This is the removable back wall of a robot's electrical cabinet, 1000 mm wide and 634 mm high, of which 40 are needed a year. From the middle of its lower edge, with x to the right as seen from outside, M5 screws hold it at x = ±478.5 mm, 70 and 544 mm up; a stop switch at x = 380 and two sockets at x = -310 and -380, all 500 mm up, need 22.3 mm holes, and a snap-in mains inlet at x = -330, 270 mm up, needs 48 x 28 mm. An M5 earth bolt goes at x = 120, 340 mm up, the electrical units behind stand 43 to 263 mm up and must lose their heat, and spills run down the outside.

But for its hood the panel is flat and full of openings, so laser cutting does its sheet in one pass, with no tooling for 40 a year. The hood is a second blank, folded once on a press brake. Painted DC01 steel takes the earth bolt, whose toothed washer can bite through the paint.

At 1.5 mm the sheet weighs about 1000 x 634 x 1.5 x 7.85e-6 = 7.5 kg and the hood 560 x 96 x 1.5 x 7.85e-6 = 0.6 kg, together 8.1 kg, which one person can lift off. With a 2 mm sheet it would be 10.6 kg.

For the heat there are 24 slots of 90 x 6 mm in three columns, about 128 cm² in all. They lie 152 to 270 mm up, beside the upper half of the units. An upright wall alone doesn't keep a spill out of them: it clings to the sheet, and would creep round the edges of the open slots and run in toward the live units, and the mains inlet lies in its path too. So both lie under a drip hood of folded 1.5 mm sheet, 300 mm up and from x = -375 to 185 mm, which stands out 80 mm and falls 10 mm on the way, so that a spill drips off clear of the slots and beyond the mains plug, which stands out some 55 mm. The hood is open below and in front, where the warm air leaves. It is spot-welded on by a 15 mm flange before painting, and the flange's upper edge and ends are then sealed with silicone.

The panel screws get 6 mm holes, which leave some play for the welded frame. Hands meet the outline, the slots, the inlet's opening and the roof of the hood, so these edges are broken by 0.3 mm on both faces, and the hood's outer corners are rounded by 10 mm.

The part in build123d (millimetres):

```python
"""Rear panel."""

from build123d import *

CLEARANCE = {2.5: 2.9, 3: 3.4, 4: 4.5, 5: 5.5, 6: 6.6, 8: 9, 12: 13.5}  # ISO 273, medium
EDGE_BREAK = 0.3  # on the cut edges that a hand meets
BENCH_Z = 800
BENCH = (1000, 510)
DECK_T = 12
SECTION = 40
PANEL_T = 1.5
FRAME = (BENCH[0] - 2 * PANEL_T, BENCH[1] - 2 * PANEL_T)
CASTOR_H, LEG_PAD = 82, 12
BEAM_H = 60
FRAME_BOTTOM, FRAME_TOP = CASTOR_H + LEG_PAD + BEAM_H, BENCH_Z - DECK_T
LEG_L = FRAME_TOP - FRAME_BOTTOM
LEG_X = (FRAME[0] - SECTION) / 2
PANEL_SCREWS = (70, LEG_L - 90)  # above the foot of the legs
SWITCH_ROW, BUTTON_HOLE = 500, 22.3  # 22 mm switches and sockets to IEC 60947-5-1, above the foot of the legs
REAR_FITTINGS = {"Stop": 380, "Guard": -310, "Pendant": -380}
INLET_AT, INLET_CUT = (-330, 270), (48, 28)  # IEC 60320 inlet behind
VENTS, VENT_SLOT, VENT_PITCH = (3, 8), (90, 6), (120, 16)
EARTH_AT = (120, 340)
HOOD, HOOD_AT = (560, 81), (-95, 300)  # drip hood over the slots and the inlet: length and depth of its roof; the middle of its fold
HOOD_SLOPE, HOOD_FLANGE, HOOD_CORNER = 7, 15, 10  # degrees that the roof falls outward; height of the welded flange; outer corners
BOTH = (-1, 1)


def handled_rims(face):
    """The outline of a face and its openings, but for the round holes, which their screws and fittings cover."""
    return [face.outer_wire(), *(wire for wire in face.inner_wires() if wire.edges().filter_by(GeomType.LINE))]


def break_edges(*faces):
    """On the part that is being built."""
    chamfer([edge for face in faces for wire in handled_rims(face) for edge in wire.edges()], EDGE_BREAK)


def panel_screws(half):
    return [(s * half, z) for s in BOTH for z in PANEL_SCREWS]


def fitting_holes(fittings):
    return [((x, SWITCH_ROW), BUTTON_HOLE) for x in fittings.values()]


width = BENCH[0]
half = LEG_X
vents = True
rounds = fitting_holes(REAR_FITTINGS)
cuts = [(INLET_AT, INLET_CUT)]
slope = Plane(Pos(*HOOD_AT, PANEL_T / 2) * Rot(HOOD_SLOPE - 90, 0, 0))  # underside of the hood's roof

with BuildPart() as hood:  # its fold is drawn sharp, and runs into the panel's sheet
    with BuildSketch(slope) as roof:
        Rectangle(*HOOD, align=(Align.CENTER, Align.MAX))
        fillet(roof.vertices().group_by(Axis.Y)[0], HOOD_CORNER)
    extrude(amount=PANEL_T)
    break_edges(*hood.faces().filter_by(slope))
    with Locations((HOOD_AT[0], HOOD_AT[1] + PANEL_T / 2, PANEL_T)):  # flange, flat on the panel
        Box(HOOD[0], HOOD_FLANGE, PANEL_T, align=(Align.CENTER, Align.MIN, Align.MIN))

with BuildPart() as piece:
    with BuildSketch():
        RectangleRounded(width, LEG_L, 1, align=(Align.CENTER, Align.MIN))
        with Locations(panel_screws(half)):
            Circle(3, mode=Mode.SUBTRACT)
        for at, d in ((EARTH_AT, CLEARANCE[5]), *rounds):
            with Locations(at):
                Circle(d / 2, mode=Mode.SUBTRACT)
        for at, size in cuts:
            with Locations(at):
                RectangleRounded(*size, 1, mode=Mode.SUBTRACT)
        if vents:
            with Locations((0, LEG_L / 3)):
                with GridLocations(*VENT_PITCH, *VENTS):
                    SlotOverall(*VENT_SLOT, mode=Mode.SUBTRACT)
    extrude(amount=PANEL_T)
    break_edges(*piece.faces().filter_by(Plane.XY))
    add(hood.part)

result = piece.part
```
